This back half of a toy robot's head closes over the eye mechanism and clamps ears, neck and button in the seam.

Datum: middle of the eye axis, in the seam plane; x across, y up, z backward.

- Front half: rim 85.2 mm wide, 89 mm over the ear collars, y -34.2 to 36.5, crown to y 40.4, lap 1.4 mm high.
- Its 5.5 mm bosses for 2.6 × 8 screws end at z -3.8, at x ±25, y 26 and -25.5.
- Ears: necks 32.5 mm across, passing x ±38.5 to ±44.5, with 35.4 mm flanges inside.
- Neck: 22 mm spigot below y -30.8, with a 19 × 2 friction ring in its groove at y -32.6; flange above with lugs sweeping 33 mm.
- Button: 28.4 mm stem through the top, drops 7.8 mm; its lip lands at y 28.7, its 8 mm return spring stands at y 27.7.
- Eye shaft: journals at x ±5 to ±6.2, 5.0 mm on the robot's left, 3.6 mm right; ratchet and cam turn between them, 14 mm across, and the eye drums, 41 mm across, at x ±8.4 to ±30.4.
- Pusher (plunger): 3 mm thick; its frame reaches z 6.3 and runs through the spring's shelf. Blade below: back at z 7.5, needs support near y 8.
- 70 N on the button; 70 N pulling the robot's left ear outward; drops from 0.85 m.

Everything this half clamps is round and lies on the seam, so the shell carries half-round seats and needs only a straight pull backward. It is ABS, 2 mm thick, for gloss and for the drops.

Four wells run through the shell and 5 mm past the seam, where each nests 1.2 mm over the front half's boss. The nests locate the halves, and the screw heads sit deep inside on 1.8 mm floors. Ribs tie the wells to the wall.

Two thin ribs carry the shaft's journals. A cross rib between them stands 0.15 mm behind the blade, so the blade cannot bend away from its work. A 2.6 mm shelf gives the button's lip its landing and seats the return spring, with a ramp that lifts the spring's foot into place.

The rim is rebated 1.6 mm deep for the 1.4 mm lap, so the outer edges close first. A raised pad and bead, 0.8 mm proud, dress the back.

The part in build123d (millimetres):

```python
"""Head rear."""

import math
from bisect import bisect
from functools import cache
from itertools import accumulate
from build123d import *

WALL = 2.0
RIB = 1.2
SHELL_DRAFT, DRAFT, PIN_DRAFT = 1.5, 0.7, 0.55
PLAY = 0.15  # beside and behind the plunger
FAR = 45  # above every shell
LAP_H = 1.4
LAP_WALL = 1.0
SHELL_SCREW = (2.6, 8, 4.9, 2.1, 2.05)
BOSS_D = 5.5
WELL_D = 8.2
WELL_BORE = 5.8
WELL_FLOOR = 1.8
NEST = 1.2
HEAD_HALF_W, HEAD_TOP, HEAD_CHIN, HEAD_FULL = 43.3, 36.5, 34.2, 3.1
FACE, SKULL = (35, 3.0), (38, 2.45)  # depth, and how full the section is
HEAD_STATIONS = (0, 10, 18, 25, 31, 35.5, 39, 41.3, 42.6)
CROWN_TOP = 40.3
CROWN = ((0, 28), (26.3, 28), (25.3, 33.5, 6), (19.3, CROWN_TOP, 6), (0, CROWN_TOP + 0.4))
COLLAR_R, COLLAR_END, COLLAR_BORE, COLLAR_INSIDE = 18.2, 44.5, 16.4, 38.5
THROAT_R, THROAT_END, THROAT_FLOOR = 19, -34.4, -30.8
HEAD_SCREWS = ((25, 26), (-25, 26), (25, -25.5), (-25, -25.5))
HEAD_WELL_PASSES = 5  # the seam
SKULL_PAD = ((0, 2), (14.5, 2, 13), (13, 40))
SKULL_BEAD = ((0, -18.5), (17, -18.5, 22), (27.5, -2.5, 2), (41, -2.5))
SKULL_BEAD_W, SKULL_RELIEF = 2.4, 0.8
BUTTON_R = 14.2
BUTTON_LIP = (36.5, 38.1)
BUTTON_TRAVEL = 7.8
SHAFT_JOURNALS = {1: 2.5, -1: 1.8}
SHAFT_RIB = (5, 6.2)
SHAFT_RIB_Y = (-6, 8.4)
SHELF_HALF_W, SHELF_T, SPRING_POCKET = 8, 2.6, 1.0
SPRING_D = 8
PLUNGER_T = 3.0
FRAME_HALF = 6.3
BLADE_BACK = 7.5
NECK_R = 11
NECK_STOP_R = 16.5
SHELF_TOP = BUTTON_LIP[0] - BUTTON_TRAVEL
SPRING_SEAT = SHELF_TOP - SPRING_POCKET
ALONG_X, ALONG_Y = Rot(0, 90, 0), Rot(-90, 0, 0)
ABOVE = Solid.make_box(400, 400, 100, Plane((-200, -200, 0)))


def tan(degrees):
    return math.tan(math.radians(degrees))


def rect(x0, x1, y0, y1, r=0):
    return (x0, y0, r), (x1, y0, r), (x1, y1, r), (x0, y1, r)


def both(half):
    """An outline from its right half."""
    half = [p for p in half if p[0]]
    return *half, *((-p[0], *p[1:]) for p in half[::-1])


def turns(points):
    """Each corner (x, y, radius) of an outline, with the ways to its neighbours."""
    spots = [Vector(*p[:2]) for p in points]
    for k, p in enumerate(points):
        yield spots[k], (spots[k - 1] - spots[k]).normalized(), (spots[(k + 1) % len(spots)] - spots[k]).normalized(), p[2] if len(p) > 2 else 0


def inset(points, by):
    """The outline drawn in all round."""
    hand = math.copysign(1, sum(a[0] * b[1] - a[1] * b[0] for a, b in zip(points, (*points[1:], points[0]))))
    out = []
    for spot, back, on, r in turns(points):
        a, b = Vector(back.Y, -back.X) * hand, Vector(-on.Y, on.X) * hand
        moved = spot + (a + b) * (by / (1 + a.dot(b)))
        out.append((moved.X, moved.Y, r and max(r - by * math.copysign(1, on.cross(back).Z * hand), 0.2)))
    return out


def outline(points, z=0):
    """A closed wire through corners (x, y) or (x, y, radius)."""
    ends, edges = [], []
    for spot, back, on, r in turns(points):
        spot, half = spot + Vector(0, 0, z), math.radians(back.get_angle(on)) / 2
        a, b = (spot + way * (r / math.tan(half)) for way in (back, on))
        ends.append((a, b, r and Edge.make_three_point_arc(a, spot + (back + on).normalized() * (r / math.sin(half) - r), b)))
    for (_, b, arc), (a, _, _) in zip(ends, (*ends[1:], ends[0])):
        edges += [arc, Edge.make_line(b, a)] if arc else [Edge.make_line(b, a)]
    return Wire(edges)


def prism(points, z0, z1, draft=DRAFT):
    """The outline at z0, narrowing by its draft toward z1 (widening, if that is negative)."""
    if not draft:
        return Solid.extrude(Face(outline(points, z0)), (0, 0, z1 - z0))
    return Solid.make_loft([outline(points, z0), outline(inset(points, abs(z1 - z0) * tan(draft)), z1)], ruled=True)


def frontal(points, x0, x1):
    """An outline (y, z) drawn out from x0 to x1."""
    return Plane.YZ * prism(points, x0, x1, 0)


def rib(points, tip=-2):
    """A rib that hangs from a shell's wall down to its tip."""
    return prism(points, tip, FAR, -DRAFT)


def turned(profile):
    """A body of revolution about Z from corners (radius, z) or (radius, z, corner radius)."""
    return Solid.revolve(Plane.XZ * Face(outline(profile)), 360, Axis.Z)


def peg(at, d, z0, z1, draft=DRAFT):
    """A round peg, d across at z0."""
    return Pos(*at[:2]) * turned(((0, z0), (d / 2, z0), (d / 2 - abs(z1 - z0) * tan(draft), z1), (0, z1)))


def hollowed(profile, wall):
    """The profile of a body of revolution, less its wall; it starts and ends on the axis."""
    inner = inset(both(profile), wall)[:len(profile) - 2]
    return (0, profile[0][1] + math.copysign(wall, profile[-1][1] - profile[0][1])), *inner, (0, profile[-1][1] - math.copysign(wall, profile[-1][1] - profile[0][1]))


def even(rows, count=18):
    """Rows at even steps, on curves that pass through the given ones and never overshoot them."""
    steps = [math.hypot(b[0] - a[0], max(abs(v - u) for u, v in zip(a[1:4], b[1:4]))) for a, b in zip(rows, rows[1:])]
    rates = [[(v - u) / h for u, v in zip(a, b)] for a, b, h in zip(rows, rows[1:], steps)]
    slopes = [rates[0], *([2 * p * q / (p + q) if p * q > 0 else 0 for p, q in zip(a, b)] for a, b in zip(rates, rates[1:])), rates[-1]]
    out, count = [], min(count, 2 * len(rows) - 1)
    for i in range(count):
        s, k = i * sum(steps) / (count - 1), 0
        while k < len(steps) - 1 and s > steps[k]:
            s, k = s - steps[k], k + 1
        t, h = s / steps[k], steps[k]
        out.append([(1 + 2 * t) * (1 - t) ** 2 * a + t * (1 - t) ** 2 * h * p + t * t * (3 - 2 * t) * b + t * t * (t - 1) * h * q
                    for a, b, p, q in zip(rows[k], rows[k + 1], slopes[k], slopes[k + 1])])
    return out


def laid(rows, wall):
    """Even rows of the surface that lies one wall inside, each with the slope that gives its draft."""
    rows, out = even(rows), []
    for k, (y, x0, x1, depth, n) in enumerate(rows):
        a, b = rows[max(k - 1, 0)], rows[min(k + 1, len(rows) - 1)]
        tilts = [math.atan2(grows, b[0] - a[0]) for grows in (a[1] - b[1], b[2] - a[2], b[3] - a[3])]
        shift = wall * math.sin(sum(tilts) / 3)
        left, right, top = ((wall - shift * math.sin(t)) / math.cos(t) for t in tilts)
        out.append((y + shift, x0 + left, x1 - right, depth - top, n, tan(SHELL_DRAFT) * min(1 / math.cos(max(map(abs, tilts[:2]))), 4)))
    return out


def arch(y, x0, x1, depth, n, slope, foot):
    """A section at y, from x0 over to x1. n: 2 is an ellipse, 3 full, 5 nearly square."""
    middle, half, high = (x0 + x1) / 2, (x1 - x0) / 2 + slope * foot, depth + foot
    lean, angles = slope * high, [k * math.pi / 400 for k in range(401)]
    rise = [math.sin(t) ** (2 / n) if 0 < k < 400 else 0 for k, t in enumerate(angles)]
    fine = [(middle + (half - lean * r) * math.copysign(abs(math.cos(t)) ** (2 / n), math.cos(t)), y, high * r - foot) for t, r in zip(angles, rise)]
    run = [0, *accumulate(math.dist(a, b) for a, b in zip(fine, fine[1:]))]
    spots = [(bisect(run, s := run[-1] * k / 14) - 1, s) for k in range(1, 14)]
    points = [fine[0], *([a + (b - a) * (s - run[i]) / (run[i + 1] - run[i]) for a, b in zip(fine[i], fine[i + 1])] for i, s in spots), fine[-1]]
    ways = [Vector(-lean, 0, way * high).normalized() * (run[-1] / 14) for way in (1, -1)]
    return Wire([Edge.make_spline([Vector(*p) for p in points], ways, parameters=list(range(15)), scale=False), Edge.make_line(fine[-1], fine[0])])


@cache
def hull(rows, wall=0, foot=0):
    """A sculpted half body along Y through rows (y, x0, x1, depth, fullness). With wall: what lies so far inside; foot: how far it passes the parting plane."""
    return Solid.make_loft([arch(*row, foot) for row in laid(rows, wall)])


def rim(rows, wall):
    """The face in which that body stands on the parting plane."""
    sides = [[Vector(row[k], row[0]) for row in laid(rows, wall)] for k in (1, 2)]
    return Face(Wire([*map(Edge.make_spline, sides), *(Edge.make_line(sides[0][k], sides[1][k]) for k in (0, -1))]))


def standing(body, foot):
    """What of a body lies above the parting plane, or its foot."""
    return body & Pos(0, 0, -foot) * ABOVE


def well_bore(at, tip):
    """The recess in which a shell screw's head lies, in a well that ends at tip."""
    return peg(at, WELL_BORE - 0.2, tip + NEST + WELL_FLOOR, FAR, -1)


def well_holes(at, tip):
    """That recess, the screw's clearance hole, and the nest for the other half's boss."""
    return [well_bore(at, tip), peg(at, SHELL_SCREW[0] + 0.2, tip, FAR, 0), peg(at, BOSS_D + 0.25, tip - 1, tip + NEST, 0)]


def head_rows(side):
    depth, n = side
    places = (*(-y for y in HEAD_STATIONS[:0:-1]), *HEAD_STATIONS)
    sizes = [(1 - (abs(y) / HEAD_HALF_W) ** HEAD_FULL) ** (1 / HEAD_FULL) for y in places]
    return tuple((y, -HEAD_CHIN * s, HEAD_TOP * s, depth * s, 2 + (n - 2) * s) for y, s in zip(places, sizes))


def head_hull(side, wall=0, foot=0):
    return Rot(0, 0, 90) * hull(head_rows(side), wall, foot)


def head_form(side, wall=0, foot=0):
    """Half the head, with its crown, ear collars and throat."""
    end = COLLAR_END - wall
    with BuildPart() as form:
        add(head_hull(side, wall, foot))
        add(standing(ALONG_Y * turned(hollowed(CROWN, wall)), foot))
        add(standing(ALONG_Y * turned(hollowed(((0, THROAT_END - 0.2), (THROAT_R, THROAT_END + 0.2, 0.6), (THROAT_R, -22), (0, -22)), wall)), foot))
        add(standing(ALONG_X * turned(((0, -end - 0.3), (COLLAR_R - wall, -end + 0.1), (COLLAR_R - wall, end - 0.1), (0, end + 0.3))), foot))
    return form.part


def head_room(side):
    """The inside of half the head, with the bearing walls of ears and neck, and the shelf for the button's spring."""
    with BuildPart() as room:
        add(head_hull(side, WALL, 1))
        add(standing(ALONG_Y * turned(hollowed(CROWN, WALL)), 1))
        add(prism(rect(-COLLAR_INSIDE, COLLAR_INSIDE, THROAT_FLOOR - 0.1, FAR), -2, FAR), mode=Mode.INTERSECT)
        add(standing(ALONG_Y * turned(((0, THROAT_FLOOR - 0.4), (NECK_STOP_R + 0.4, THROAT_FLOOR + 0.1), (NECK_STOP_R + 0.4, -24), (0, -24))), 1))
        add(rib(rect(-SHELF_HALF_W, SHELF_HALF_W, SHELF_TOP - SHELF_T, SHELF_TOP - 0.2)), mode=Mode.SUBTRACT)
    return room.part


def head_notches(way, more=0):
    """The half-round seats in the seam: ears, neck, button, spring, plunger and rotor. way is 1 in the front half, -1 in the rear."""
    seats = [(ALONG_X, COLLAR_BORE, COLLAR_INSIDE - 2, FAR + 5), (ALONG_X, COLLAR_BORE, 2 - COLLAR_INSIDE, -FAR - 5), (ALONG_Y, NECK_R + 0.2, THROAT_FLOOR + 1, -FAR),
             (ALONG_Y, BUTTON_R + 0.25, CROWN_TOP - 3, FAR + 5), (ALONG_Y, SPRING_D / 2 + 0.25, SPRING_SEAT, SHELF_TOP + 1),
             *((ALONG_X, r + 0.1, way * side * (SHAFT_RIB[0] - 0.5), way * side * (SHAFT_RIB[1] + 0.5)) for side, r in SHAFT_JOURNALS.items())]
    guide = prism(rect(-PLUNGER_T / 2 - PLAY, PLUNGER_T / 2 + PLAY, SHELF_TOP - SHELF_T - 3, SHELF_TOP), -1, FRAME_HALF + PLAY, 0)
    # Lead-ins: a ramp that lifts the spring's foot on to its seat, and a flared mouth for the neck's ring
    ramp = frontal(((SPRING_SEAT - 0.9, -0.7), (SPRING_SEAT + 0.1, 1.8), (SHELF_TOP + 1, 1.8), (SHELF_TOP + 1, -0.7)), -SPRING_D / 2 - 0.4, SPRING_D / 2 + 0.4)
    mouth = ALONG_Y * prism(both(((NECK_R + 1 + more, 0.7), (NECK_R - 0.4 + more, -3.5))), THROAT_FLOOR + 1, -FAR, 0)
    return [guide, ramp, mouth, *(along * peg((0, 0), 2 * (r + more), start, end, 0) for along, r, start, end in seats)]


def rotor_ribs():
    """The bearing ribs on both sides of ratchet and cam."""
    return [prism(rect(way * SHAFT_RIB[0], way * SHAFT_RIB[1], *SHAFT_RIB_Y), -2, FAR, -PIN_DRAFT) for way in (1, -1)]


def boss_ties(start, tip):
    """Ribs that tie the head's screw bosses to its wall."""
    return [Pos(x, y) * Rot(0, 0, math.degrees(math.atan2(y, x / 2))) * rib(rect(start, 12, -RIB / 2, RIB / 2), tip) for x, y in HEAD_SCREWS]


def head_lap(wall0, wall1, more=0):
    """The four stretches of the rim between crown, ears and throat that carry the lap."""
    band = Rot(0, 0, 90) * (rim(head_rows(FACE), wall0) - rim(head_rows(FACE), wall1))
    return [face for x in (1, -1) for y in (1, -1) for face in (band & Face(outline(rect(x * (30.5 - more), x * FAR, y * (23.5 - more), y * FAR)))).faces()]


lower = both(SKULL_BEAD)
bead = prism((*SKULL_BEAD[1:], (41, FAR), (-41, FAR), *lower[3:]), 8, FAR, 0) - prism(inset((*SKULL_BEAD[1:-1], (50, SKULL_BEAD[-1][1]), (50, 50), (-50, 50), (-50, SKULL_BEAD[-1][1]), *lower[4:]), SKULL_BEAD_W), 7, FAR + 1, 0)
with BuildPart() as inside:
    add([peg(at, WELL_D, -2, FAR, -1) for at in HEAD_SCREWS])
    add([*boss_ties(3, -2), *rotor_ribs()])
    # The rib between the bearings backs the plunger's blade
    add(rib(rect(-SHAFT_RIB[0] - 0.5, SHAFT_RIB[0] + 0.5, SHAFT_RIB_Y[1] - RIB - 0.1, SHAFT_RIB_Y[1] - 0.1), BLADE_BACK + PLAY))
with BuildPart() as head:
    add(head_form(SKULL))
    add([head_hull(SKULL, -SKULL_RELIEF) & relief for relief in (bead, prism(both(SKULL_PAD), 14, FAR, 0))])
    add(head_room(SKULL) - inside.part, mode=Mode.SUBTRACT)
    add(head_notches(-1), mode=Mode.SUBTRACT)
    add([peg(at, WELL_D - 0.3, -HEAD_WELL_PASSES, 0.5, -1) for at in HEAD_SCREWS])
    add([hole for at in HEAD_SCREWS for hole in well_holes(at, -HEAD_WELL_PASSES)], mode=Mode.SUBTRACT)
    extrude(head_lap(LAP_WALL, WALL + 0.6, 0.3), amount=LAP_H + 0.2, dir=(0, 0, 1), mode=Mode.SUBTRACT)

result = head.part
```
